- Closes the top of a transformer's oil gauge and forms the seat of the pressure relief valve above it.
- Zero is the top of the gauge's guard tube: 42 mm outside, threaded M36 × 1.5 inside for 15 mm.
- In the guard stands a glass tube, 27 to 33 mm across, its end at −14.3. A 3 mm rubber ring on it must be squeezed to 2.3.
- A hood with an M40 × 1.5 inside thread screws on from above, its lower edge at 4. It guides the valve's poppet. Its side vents reach down to 12.75, and rain can blow in.
- The poppet brings a soft flat rubber ring, 14 to 26 mm across, down to 16. A 7.9 N spring presses it, and it lifts by 5 mm.
- The valve must open at about 25 kPa and be tight below that.
- Outdoors, −25 to 40 °C, with oil and gas inside.
- Volume: 500 a year.

Opening pressure is spring force over seat area, so the bore follows: 20 mm gives 314 mm², and 7.9 / 314 = 25 kPa. Lifted by 5 mm, the poppet opens π × 20 × 5 = 314 mm², as much as the bore.

A light spring seals only on a narrow edge. The seat is a lip with a land 0.2 mm wide, so 7.9 N on 12.7 mm² presses at 0.6 MPa and beds into the rubber. A 1 mm land would get about 0.1. The lip stands 3 mm above the body's top face, which lies at 13. Rain drains from there through the vents before it can reach the lip.

The spigot is 12 mm long. When the 50 mm shoulder lands on the guard, the rubber on the glass is left with exactly 2.3 mm.

The body is turned from aluminium, whose own oxide protects it from the weather. Seat and hood thread are cut in one chucking, so the guided poppet meets the lip squarely.

CAD program (build123d, mm):

```python
"""Relief body. Screwed into the guard, it presses the glass on its seals; the lip on its top is the valve's seat."""

import math
from typing import NamedTuple
from build123d import *

LEVEL_THREAD = 36
LEVEL_TOP = 264
SPIGOT_L = 12
SEAT_Z = 277
SEAT_BORE = 20
SEAT_LIP = 3
SEAT_LAND = 0.2
HOOD_Z = LEVEL_TOP + 4
RELIEF_D = 50


class Thread(NamedTuple):
    """An ISO metric thread along z, from its tip or mouth to its end."""

    d: float
    pitch: float
    start: float
    end: float

    @property
    def lead(self):
        return math.copysign(self.pitch, self.end - self.start)

    @property
    def core(self):
        """The tap drill or, above M24, the minor diameter."""
        return self.d - self.pitch if self.d <= 24 else round(self.d - 1.083 * self.pitch, 1)

    @property
    def neck(self):
        return round(self.d - 1.5 * self.pitch, 1)

    @property
    def relief(self):
        return self.end - 2 * self.lead


def tip(thread):
    """Half section (r, z) of an outside thread's chamfer."""
    return [(thread.neck / 2, thread.start), (thread.d / 2, thread.start + math.copysign(thread.d - thread.neck, thread.lead) / 2)]


def relieved(thread):
    """Half section of an outside thread, from its tip through its relief to the shoulder."""
    return [*tip(thread), (thread.d / 2, thread.relief), (thread.neck / 2, thread.relief), (thread.neck / 2, thread.end)]


RELIEF_SPIGOT = Thread(LEVEL_THREAD, 1.5, -SPIGOT_L, 0)
RELIEF_THREAD = Thread(40, 1.5, SEAT_Z - LEVEL_TOP, HOOD_Z - LEVEL_TOP)


def outline(points, plane=Plane.XY):
    """A closed outline; a third number rounds that corner."""
    with BuildSketch(plane) as sketch:
        Polygon(*[p[:2] for p in points], align=None)
        for u, v, radius in (p for p in points if len(p) == 3):
            fillet(sketch.vertices().sort_by_distance((u, v, 0))[0], radius)
    return sketch.sketch


def turned(points):
    """A body of revolution about z from its half section (r, z)."""
    with BuildPart() as body:
        revolve(outline(points, Plane.XZ), Axis.Z)
    return body.part


r, bore, top = RELIEF_D / 2, SEAT_BORE / 2, RELIEF_THREAD.start

result = turned([(bore, RELIEF_SPIGOT.start), *relieved(RELIEF_SPIGOT), (r - 1, 0), (r, 1), (r, RELIEF_THREAD.end), *relieved(RELIEF_THREAD)[::-1],
               (bore + SEAT_LAND + SEAT_LIP, top), (bore + SEAT_LAND, top + SEAT_LIP), (bore, top + SEAT_LIP)])
```
